A magnet rotor needs an end plate on both sides. It keeps the magnets from creeping out lengthwise and offers metal that can be removed for balancing.

- Rotor core: 39 mm across. Its magnets reach from 9.6 to 18.4 mm from the axis and are magnetised across, so a magnetic plate would short them.
- Rear end of the core: pegs 0.2 mm high and 1.5 mm across, 15.5 mm from the axis.
- Shaft: steel, 16.05 mm js6. In front of the core it has a shoulder 21 mm across, 2.6 mm from the core's face.
- Both plates are pushed on from the rear and must stay tight from −20 to 120 °C.
- Stator bore outside: 40 mm.
- 6,800 rpm.
- One design for both ends, 5,000 a year.

The plate lies across the ends of the magnets, so it has to be non-magnetic. I use 304 stainless, laser cut from 3 mm sheet, then bored and dished in one clamping. That needs no tool of its own.

The outside is 38 mm. It covers the magnets, whose corners end at 37.2 mm, and stays 0.5 mm a side inside the rotor's rim.

One face is dished by 0.4 mm out to 16.75 mm from the axis. At the rear end the dish faces the core and clears the 0.2 mm pegs. At the front end it faces the shaft's shoulder, where the remaining 2.6 mm fills the gap exactly. So one plate serves both places.

The bore is 16.01 mm, 0.04 mm tight. Stainless steel outgrows the shaft by only 5×10⁻⁶ × 16 × 100 = 0.008 mm when hot, and the least fit within tolerances is about 0.025 mm. A 0.6 mm chamfer eases it onto the shaft.

The part in CadQuery (millimetres):

```python
"""Balance plate A."""

import cadquery as cq

# Stator
stator_bore = 40
interlock = (1.5, 0.2)  # half-sheared pegs that join the sheets to a pack: across, high
# Rotor
air_gap = 0.5
core_bore = 16
plate_fit = 0.04  # the stainless balance plates stay tight on a hot shaft
magnet_depth = 8.8

LEAD_IN = 0.6
CORE_FIT = 0.05
BALANCE_PLATE = 3
DISH = 0.4

rotor_d = stator_bore - 2 * air_gap
pole_r = round(rotor_d / 2 - 0.45 * magnet_depth, 1)
plate_bore = core_bore + CORE_FIT - plate_fit
dish_r = pole_r + interlock[0] / 2 + 0.5

# From the dished side, which clears the pegs of the last sheet.
r = plate_bore / 2
bore = [(dish_r + DISH, 0), (dish_r, DISH), (r + LEAD_IN, DISH), (r, DISH + LEAD_IN), (r, BALANCE_PLATE)]

plate_r = rotor_d / 2 - 0.5
result = (
    cq.Workplane("XZ")
    .polyline([*bore, (plate_r, BALANCE_PLATE), (plate_r, 0)])
    .close()
    .revolve(360, (0, 0, 0), (0, 1, 0))
)
```
